The last gear of a robot car's drive also carries the wheel. Heights run outward along the axle from the housing's split.
- Its driver has 10 teeth of module 0.6 with a profile shift of +0.3, from 4.85 to 7.65, on a pin 12 mm away.
- The gear room has a radius of 9.9 mm. Its floor is at 8.0, with a 0.7 mm radius in the corner.
- The housing's bore is 7.2 mm, from 8 to 10.
- Wheels of the hobby pattern push on by hand: 5.4 mm round, flats 3.7 mm apart, from 10.4 to 18.5.
- A hardened 2 mm pin joins it to the axle's other half and ends at 12. A loose gear on that pin reaches up to 5.05.
- Torque is up to 0.08 N m. The tyre, centred at 26.5 with a radius of 33.5 mm, brings 2.4 N of weight and 1.7 N sideways.
- 8,000 a year.

Gear, journal and wheel shaft are one acetal moulding, so the torque crosses no joint before it reaches the wheel. The 12 mm centres and the 10-tooth driver call for 30 teeth.

The shaft bends most at its shoulder: 2.4 × 16.1 + 1.7 × 33.5 = 96 N mm. Over the flats that is about 10 MPa, so plastic will do. The 7 mm journal runs straight in the housing, and a collar of 9.2 mm diameter takes end thrust, 0.15 mm from the floor.

The pin is pressed into a 1.95 mm bore until it bottoms at 12. That depth, not the fitter's hand, sets the play of the loose gear: the sleeve starts at 5.2, 0.15 mm above it.

The teeth reach a radius of 9.5 mm, close to the rounded corner of the room, so their outer tips are chamfered by 0.5 mm. The shaft's end is cored and has a 0.5 mm chamfer to start the wheel.

CAD program (build123d, mm):

```python
"""Output gear."""

import math
from build123d import *

BOX_W = 18.8
BOX_WALL = 1.4
BOX_INSIDE = BOX_W / 2 - BOX_WALL
JOURNAL_D = 7
END_PLAY = 0.15
LEAD_IN, COLLAR_R, COLLAR_T = 0.3, 4.6, 0.8
SHAFT_D, SHAFT_FLATS, SHAFT_SHOULDER, SHAFT_END, SHAFT_CHAMFER = 5.4, 3.7, 10.4, 18.5, 0.5  # the standard TT wheel shaft
PIN_BORE = 1.95
PIN_FLOOR = 1.2
AXLE_PIN = (-8, 12)
MODULE, LAST_MODULE, BACKLASH, PRESSURE_ANGLE = 0.5, 0.6, 0.1, 20
LONG_ADDENDUM = 1.1  # keeps a tooth in mesh when the bores' play lets the gears part
TIP_CLEARANCE, ROOT_FILLET = 0.25, 0.3  # in modules
OUTPUT_TEETH = 30
LAST_SHIFT = 0.3
OUTPUT_Z = (5.2, 7.65)
TIP_CHAMFER = 0.5  # keeps the output gear's tips off the rounded floor
BASE = (Align.CENTER, Align.CENTER, Align.MIN)
HANG = (Align.CENTER, Align.CENTER, Align.MAX)


def level(z):
    return Plane.XY.offset(z)


def flatted(d, flats):
    """A circle with two flats, which face along y."""
    with BuildSketch() as section:
        Circle(d / 2)
        Rectangle(d + 1, flats, mode=Mode.INTERSECT)
    return section.sketch


def lead_in(d, z, way=1):
    """The chamfer on the mouth, at z, of a bore that runs up or down from there."""
    with Locations(Pos(0, 0, z) * Rot(90 - 90 * way, 0, 0)):
        Cone(d / 2 + LEAD_IN, d / 2, LEAD_IN, align=BASE, mode=Mode.SUBTRACT)


def involute(angle):
    return math.tan(angle) - angle


def half_tooth(teeth, shift, r, module=MODULE):
    """Half the angle that a tooth covers at radius r."""
    alpha = math.radians(PRESSURE_ANGLE)
    pitch_r = module * teeth / 2
    thick = module * (math.pi / 2 + 2 * shift * math.tan(alpha)) - BACKLASH / 2
    return thick / (2 * pitch_r) + involute(alpha) - involute(math.acos(min(1, pitch_r * math.cos(alpha) / r)))


def gear_sketch(teeth, shift, module=MODULE, gap_first=False):
    """A spur gear with rounded roots and a tooth, or a gap, on +x."""
    pitch_r = module * teeth / 2
    addendum, mate = (1, LONG_ADDENDUM) if shift > 0 else (LONG_ADDENDUM, 1)  # longer teeth on the pinions would come to a point
    root, tip = pitch_r + module * (shift - mate - TIP_CLEARANCE), pitch_r + module * (shift + addendum)
    start = pitch_r * math.cos(math.radians(PRESSURE_ANGLE))
    flank = [Vector(r, 0).rotate(Axis.Z, math.degrees(half_tooth(teeth, shift, r, module))) for r in (start, (start + tip) / 2, tip)]
    foot = flank[0] * (root - 0.2) / start
    with BuildSketch() as tooth:
        with BuildLine():
            Polyline((foot.X, 0), foot, flank[0])
            ThreePointArc(*flank)
            Line(flank[2], (flank[2].X, 0))
            mirror(about=Plane.XZ)
        make_face()
    with BuildSketch() as gear:
        Circle(root)
        with PolarLocations(0, teeth, start_angle=180 / teeth * gap_first):
            add(tooth.sketch)
        fillet([v for v in gear.vertices() if math.isclose(math.hypot(v.X, v.Y), root, abs_tol=1e-3) and abs(v.Y) > 1e-3], ROOT_FILLET * module)
    return gear.sketch


COLLAR_Z = (BOX_INSIDE - END_PLAY - COLLAR_T, BOX_INSIDE - END_PLAY)


def axle_half(start, pin_end, taper=0):
    """Sleeve, thrust collar, journal and flatted end, from z = start outward.
    The axle pin bottoms in both halves: that sets the end play of the loose gear on the pin, and carries the push when a wheel goes on."""
    end, journal = flatted(SHAFT_D, SHAFT_FLATS), JOURNAL_D / 2
    with BuildPart() as shaft:
        with BuildSketch(Plane.XZ):
            Polygon((0, start), (2.4, start), (2.4 + (COLLAR_Z[0] - start) / 50, COLLAR_Z[0]), (COLLAR_R, COLLAR_Z[0]), (COLLAR_R, COLLAR_Z[1]), (journal, COLLAR_Z[1]),
                    (journal, SHAFT_SHOULDER - LEAD_IN), (journal - LEAD_IN, SHAFT_SHOULDER), (0, SHAFT_SHOULDER), align=None)
        revolve(axis=Axis.Z)
        extrude(level(SHAFT_SHOULDER) * end, amount=SHAFT_END - SHAFT_SHOULDER, taper=taper)
        chamfer(shaft.edges().group_by(Axis.Z)[-1], SHAFT_CHAMFER)
        Cylinder(PIN_BORE / 2, pin_end, align=BASE, mode=Mode.SUBTRACT)
        lead_in(PIN_BORE, start)
        with Locations((0, 0, SHAFT_END)):
            Cone(0.7, 0.82, SHAFT_END - pin_end - PIN_FLOOR, align=HANG, mode=Mode.SUBTRACT)
    return shaft.part


shaft, teeth = axle_half(OUTPUT_Z[0], AXLE_PIN[1]), gear_sketch(OUTPUT_TEETH, -LAST_SHIFT, LAST_MODULE)
tip = LAST_MODULE * (OUTPUT_TEETH / 2 - LAST_SHIFT + LONG_ADDENDUM)
with BuildPart() as gear:
    extrude(level(OUTPUT_Z[0]) * teeth, amount=OUTPUT_Z[1] - OUTPUT_Z[0])
    with BuildSketch(Plane.XZ):
        Polygon((tip - TIP_CHAMFER, OUTPUT_Z[1]), (tip + TIP_CHAMFER, OUTPUT_Z[1] - 2 * TIP_CHAMFER), (tip + TIP_CHAMFER, OUTPUT_Z[1]), align=None)
    revolve(axis=Axis.Z, mode=Mode.SUBTRACT)
    Cylinder(2, BOX_W, mode=Mode.SUBTRACT)
    add(shaft)

result = gear.part
```
